Dirt and water thrown up by a robot's drive wheel must not reach the electrics round it. Design the guard: two per robot, 3,000 a year.

Datum is the floor under the wheel's centre. The wheel is 200 across and 50 wide, with its axle at 100, and moves 8 mm up and down. On the inboard side an iron arm stands 32 to 48 mm from the wheel's middle plane. Moving with the wheel, it reaches 83 mm round the axle, ahead of it up to height 146, behind it to 90.

The floor plate's top is at 40, with an opening 224 long under the wheel; what you catch should leave there. M5 threads are at 126 behind the axle, height 124, on the middle plane, and at 126 ahead, height 68, 16 either side. A post under the rear thread has its face 114 from the axle and reaches at least 23 to either side of the middle plane. A screw head 13 across stands 14 inboard of that thread. The guard goes on last, from above.

Polypropylene sheds dirt and takes knocks from stones, and at this number a mould pays. The guard is a band over the wheel, 62 wide inside with a 2.5 mm wall. Its inside radius of 108 is centred at height 107, which leaves nearly 7 mm over the wheel at its highest.

The front and rear walls run down to height 42 and end just inside the floor's opening, so water drops through it. Both sides are cut away below 158 and within 94 of the axle. Only the inboard arm needs that, but with equal sides one piece fits left and right. The same cuts trim the front and rear walls to 58 wide at height 158 and 46 at the lower edge. That covers the tread, 44 wide between its rounded edges, but spray that fans out can pass beside them and reach the electrics, so the guard alone misses the brief. Wider walls wouldn't close the gap inboard, where the arm must move past them. Electrics within reach of this spray must get a splash screen of their own on the side that faces the wheel, and no bare terminals belong there.

The mould opens upward, so the walls have 1° of draft. The core must reach the underside of each foot. The slot this leaves under the rear foot is backed by the post. Under the front feet the core shapes the wall's outer face too, so that wall thins from 2.4 mm to 1.5 at its lower edge. Where the mould halves shut on each other along the pull, the edges lean 3°.

The model, in FreeCAD:

```python
"""Wheel arch. It keeps what the tyre throws off the electrics, and sheds it through the wheel's well. One piece serves both sides."""

import math
import FreeCAD as App
import Part
from FreeCAD import Vector

PAD_Z = 68
DOME_TOP = 109
WHEEL_D = 200
AXLE_Z = WHEEL_D / 2
BUMP_Y = -126
STOP_PLATE_T = 15
ARCH_R, ARCH_Z, ARCH_W, ARCH_WALL, ARCH_HEM_Z = 108, 107, 62, 2.5, 42  # wheel arch: inside radius, its centre's height, inside width, wall, lower edge
ARCH_MOUTH, ARCH_FOOT, ARCH_HOLES = (58, 158, 94), (30, 12, 4), 32  # width, height and radius that clear the arm; a foot's length, width and thickness
SHUT_OFF = 3  # lean of an edge along which the halves of a mould shut on each other
SIDES = (1, -1)


def polar(r, angle):
    return r * math.cos(math.radians(angle)), r * math.sin(math.radians(angle))


def tan(angle):
    return math.tan(math.radians(angle))


ARCH_FEET = [(0, BUMP_Y, DOME_TOP + STOP_PLATE_T), *[(side * ARCH_HOLES / 2, -BUMP_Y, PAD_Z) for side in SIDES]]


def rectangle(x, y, z, width, length):
    """A level rectangle about a point."""
    a, b = width / 2, length / 2
    corners = [(-a, -b), (a, -b), (a, b), (-a, b), (-a, -b)]
    return Part.makePolygon([Vector(x + i, y + j, z) for i, j in corners])


def rounded_rectangle(x, y, z, width, length, radius):
    """A level rectangle about a point, with round corners."""
    a, b = width / 2 - radius, length / 2 - radius
    arcs = [
        Part.makeCircle(radius, Vector(x + i * a, y + j * b, z), Vector(0, 0, 1), start, start + 90)
        for i, j, start in ((1, 1, 0), (-1, 1, 90), (-1, -1, 180), (1, -1, 270))
    ]
    edges = []
    for arc, following in zip(arcs, arcs[1:] + arcs[:1]):
        edges += [arc, Part.makeLine(arc.valueAt(arc.LastParameter), following.valueAt(following.FirstParameter))]
    return Part.Wire(edges)


def arch_room(grow):
    """The room in which a wheel runs, so much larger; all its sides have a degree of draft."""
    r, half = ARCH_R + grow, ARCH_W / 2 + grow
    spring, rise = polar(r, 1)
    hem = spring + (ARCH_Z + rise - ARCH_HEM_Z) * tan(1)
    points = [
        Vector(-ARCH_W, y, z)
        for y, z in ((spring, ARCH_Z + rise), (hem, ARCH_HEM_Z), (-hem, ARCH_HEM_Z), (-spring, ARCH_Z + rise))
    ]
    edges = [Part.makeLine(p, q) for p, q in zip(points, points[1:])]
    edges.append(Part.Arc(points[-1], Vector(-ARCH_W, 0, ARCH_Z + r), points[0]).toShape())
    room = Part.Face(Part.Wire(edges)).extrude(Vector(2 * ARCH_W, 0, 0))

    top = ARCH_Z + 2 * ARCH_R
    wide, narrow = half + (ARCH_Z + ARCH_R) * tan(1), half - ARCH_R * tan(1)
    sides = Part.makePolygon([
        Vector(x, -2 * ARCH_R, z)
        for x, z in ((-wide, 0), (wide, 0), (narrow, top), (-narrow, top), (-wide, 0))
    ])
    room = room.common(Part.Face(sides).extrude(Vector(0, 4 * ARCH_R, 0)))
    rims = [e for e in room.Edges if abs(e.CenterOfMass.x) > 1 and e.CenterOfMass.z > ARCH_HEM_Z + 1]
    return room.makeFillet(2 + grow, rims)


def arch_openings():
    """A mouth in each side for the arm, and room for the core under each foot: a slot that the post backs, and a shallow flat."""
    (length, width, _), (mouth, sill, hub) = ARCH_FOOT, ARCH_MOUTH
    openings = []
    for side in SIDES:
        opening = Part.makeBox(4 * ARCH_R, sill, ARCH_W, Vector(-2 * ARCH_R, -sill, 0))
        opening = opening.fuse(Part.makeCylinder(hub, ARCH_W, Vector(0, AXLE_Z - sill, 0))).removeSplitter()
        lean = App.Rotation(
            Vector(0, side, 0),
            Vector(side * tan(SHUT_OFF), 0, 1),
            Vector(side, 0, -tan(SHUT_OFF)),
            "ZXY",
        )
        place = App.Placement(Vector(side * mouth / 2, 0, sill), lean)
        openings.append(opening.transformed(place.toMatrix()))
    slot, flat = ARCH_WALL - ARCH_R - length, ARCH_R + ARCH_WALL + (ARCH_Z - PAD_Z) * tan(1) - 0.1 + length
    for y, z, across, lean in ((slot, DOME_TOP + STOP_PLATE_T, width + 1, SHUT_OFF), (flat, PAD_Z, ARCH_W, 1)):
        bottom = ARCH_HEM_Z - 1
        spread = 2 * (z - bottom) * tan(lean)
        openings.append(Part.makeLoft([
            rectangle(0, y, bottom, across + spread, 2 * length + spread),
            rectangle(0, y, z, across, 2 * length),
        ], True, True))
    return openings


length, width, thick = ARCH_FOOT
draft = thick * tan(1)
feet = []
for x, y, z in ARCH_FEET:
    middle = y - math.copysign(length / 2 - 8, y)
    feet.append(Part.makeLoft([
        rounded_rectangle(x, middle, z, width, length, 4),
        rounded_rectangle(x, middle, z + thick, width - 2 * draft, length - 2 * draft, 4 - draft),
    ], True, True))

arch = arch_room(ARCH_WALL).multiFuse(feet).removeSplitter()
arch = arch.cut(arch_room(0))
for opening in arch_openings():
    arch = arch.cut(opening)
for foot in ARCH_FEET:
    arch = arch.cut(Part.makeCone(3, 3.1, thick, Vector(*foot)))

result = arch.removeSplitter()
Part.show(result)
```
